Turns the tool shaft of a small robot by driving its rotary spline nut. Datum: the nut's upper end face, z up.

- Nut: spigot Ø36.96, 3 mm high, ending at z 0; four M4 threads on Ø30, 8 mm deep.
- A Ø20 shaft slides through the middle.
- Belt: 3GT, 15 mm wide, lower edge at z 2. Its length and centre distance call for 80 teeth.
- The belt pulls up to 273 N and reverses constantly; the tool's angle depends on running true.
- Two separate edge flanges, 1 mm thick with Ø44.6 bores, are held by M3 screws on Ø62.
- Fixed bracket legs stand 46.3 mm from the axis; fixed screw heads reach z −9.
- 800 a year.

Toothed 3GT bar in 6061 is sold ready cut, so a slice of it saves hobbing 80 teeth. The pilot is bored true to the teeth, since any offset would show as an angle error at the tool.

The teeth run from z 1.5 to 17.5, which leaves the belt 0.5 mm each side. A 2 mm deep Ø37 collar drops over the nut's spigot. Torque is 273 N × 38.2 mm = 10.4 N m, or about 700 N on the 30 mm screw circle, carried by friction under four M4. They clamp a 10 mm web, and their heads lie in a Ø39 recess, 8.5 mm deep, below the top face.

The Ø22 bore clears the sliding shaft by 1 mm. A Ø44 hub, 1 mm proud of the teeth on top, centres the upper flange; its lower end centres the other. Three M3 threads run right through and serve both.

The part in FreeCAD (millimetres):

```python
"""Spline pulley."""

import math

import FreeCAD as App
import Part
from FreeCAD import Vector

LEAD_IN = 0.5
CLEAR = {3: 3.4, 4: 4.5, 5: 5.5, 8: 9}
FOUR = [45 + 90 * k for k in range(4)]
BED_Z = 243
NUT_ROTOR = 39
SPLINE_NUT_END = 19
SPLINE_NUT_PCD = 30
NUT_PILOT = 37
BELT_PITCH = 3
CORD_LINE = 0.38
GT_DEEP, GT_R, GT_TIP_R = 1.15, 0.95, 0.25  # the pulleys' round groove
QUILL_BELT = dict(length=339, width=15, small=22, large=80, z=264)
BELT_PLAY = 0.5
RIM_T = 1
PULLEY_BORE = 22
PULLEY_PILOT = 2
SPLINE_HUB_D = 44
SPLINE_WEB = 10
RIM_PCD = 62
THREE = [0, 120, 240]
UP, DOWN = Vector(0, 0, 1), Vector(0, 0, -1)


def polar(r, angle, z=0):
    return Vector(r * math.cos(math.radians(angle)), r * math.sin(math.radians(angle)), z)


def circle_of(pcd, angles, z=0):
    return [polar(pcd / 2, a, z) for a in angles]


def pitch_d(teeth):
    return teeth * BELT_PITCH / math.pi


def tip_d(teeth):
    return round(pitch_d(teeth) - 2 * CORD_LINE, 2)


SPLINE_NUT_TOP = BED_Z + SPLINE_NUT_END
SPLINE_TEETH = (
    QUILL_BELT["z"] - BELT_PLAY - SPLINE_NUT_TOP,
    QUILL_BELT["z"] + QUILL_BELT["width"] + BELT_PLAY - SPLINE_NUT_TOP,
)


def bored(d, depth, z, into, lead_in=LEAD_IN):
    """A pilot bore with its lead-in, from its mouth at height z."""
    mouth = Vector(0, 0, z)
    bore = Part.makeCylinder(d / 2, depth, mouth, into)
    return bore.fuse(Part.makeCone(d / 2 + lead_in, d / 2, lead_in, mouth, into))


def toothed(teeth, z=0):
    """A 3GT pulley's section: round grooves that blend into the tips."""
    tip, step = tip_d(teeth) / 2, 360 / teeth
    middle, blend = tip - GT_DEEP + GT_R, tip - GT_TIP_R  # the radii on which the centres of groove and blend lie
    half = math.degrees(math.acos((middle**2 + blend**2 - (GT_R + GT_TIP_R) ** 2) / (2 * middle * blend)))
    edges = []
    for angle in (k * step for k in range(teeth)):
        centre, flanks, blends = polar(middle, angle, z), [], []
        for side in (-1, 1):
            pivot, crest = (polar(r, angle + side * half, z) for r in (blend, tip))
            flank = centre + (pivot - centre).normalize() * GT_R
            halfway = pivot + (crest + flank - pivot * 2).normalize() * GT_TIP_R
            flanks.append(flank)
            blends.append(Part.Arc(crest, halfway, flank).toShape())
        groove = Part.Arc(flanks[0], polar(tip - GT_DEEP, angle, z), flanks[1]).toShape()
        land = Part.Arc(*[polar(tip, angle + a, z) for a in (half, step / 2, step - half)]).toShape()
        edges += [blends[0], groove, blends[1], land]
    return Part.Face(Part.Wire(edges))


def nut_pulley(hub, teeth, belt, top, web, pcd):
    """A pulley piloted on a nut's end, which lies at z = 0; its screws sit in a recess."""
    height = top + PULLEY_PILOT
    body = Part.makeCylinder(hub / 2, height, Vector(0, 0, -PULLEY_PILOT))
    wheel = toothed(belt["large"], teeth[0]).extrude(Vector(0, 0, teeth[1] - teeth[0]))
    body = body.fuse(wheel).removeSplitter()
    body = body.cut(bored(NUT_PILOT, PULLEY_PILOT, -PULLEY_PILOT, UP))
    body = body.cut(bored(NUT_ROTOR, top - web, top, DOWN))
    body = body.cut(Part.makeCylinder(PULLEY_BORE / 2, height, Vector(0, 0, -PULLEY_PILOT)))
    for point in circle_of(pcd, FOUR, -PULLEY_PILOT):
        body = body.cut(Part.makeCylinder(CLEAR[4] / 2, height, point))
    return body


top = SPLINE_TEETH[1] + RIM_T
pulley = nut_pulley(SPLINE_HUB_D, SPLINE_TEETH, QUILL_BELT, top, SPLINE_WEB, SPLINE_NUT_PCD)
for point in circle_of(RIM_PCD, THREE):
    pulley = pulley.cut(Part.makeCylinder(3 / 2, top, point))

result = pulley.removeSplitter()
Part.show(result)
```
